The eyes of a toy mouse should look like dark, wet beads by day and glow when the toy is switched on.

- Seat: a 3.9 mm hole through 1.0 mm of plush and 1.1 mm of ABS shell, round but for two short flat sides in the shell. The eye goes in from outside.
- Light: a red LED run at 3 mA, behind the eye and on its axis. Its dome is 1.8 mm across and 1.6 mm long, on a body of 3.3 x 2.4 mm. The eye must hold the LED in line, since nothing else does.
- The hole's cut edge in the plush must not show.
- Children's fingernails will pick at it, so it should offer no edge to lift.
- Needed: 200,000 a year.

One piece has to be bead, plug and lamp holder, and it has to pass light. Smoked SAN does this: it is clear enough for a red LED, looks black when unlit, and takes a high gloss from a polished cavity.

The front is a half ball of 4.5 mm, which covers the 3.9 mm hole by 0.3 mm all round and hides the cut plush. It meets the fur at its widest point, so a nail finds little to catch.

Behind it a 3.8 mm stem, 2.8 mm long, fills the hole with 0.05 mm a side for glue and reaches through plush and shell. A socket 2.0 mm wide and 2.2 mm deep in the stem's end takes the LED's dome and centres it. That leaves 0.9 mm of wall round the lamp, and the stem's end gives its body a face to be glued to. Dome and stem draw from opposite halves of the mould.

The model, in FreeCAD:

```python
"""Eye."""

import FreeCAD as App
import Part
from FreeCAD import Vector

EYE_D = 4.5
EYE_STEM_D, EYE_STEM = 3.8, 2.8
LAMP_D = 1.8
LAMP_DOME = 1.6
PEG_PLAY = 0.1

eye = Part.makeSphere(EYE_D / 2, Vector(0, 0, 0), Vector(0, 0, 1), 0, 90, 360)
stem = Part.makeCylinder(EYE_STEM_D / 2, EYE_STEM, Vector(0, 0, -EYE_STEM))
eye = eye.fuse(stem).removeSplitter()
# takes the lamp's dome
eye = eye.cut(Part.makeCylinder(LAMP_D / 2 + PEG_PLAY, LAMP_DOME + 0.6, Vector(0, 0, -EYE_STEM)))

result = eye
Part.show(result)
```
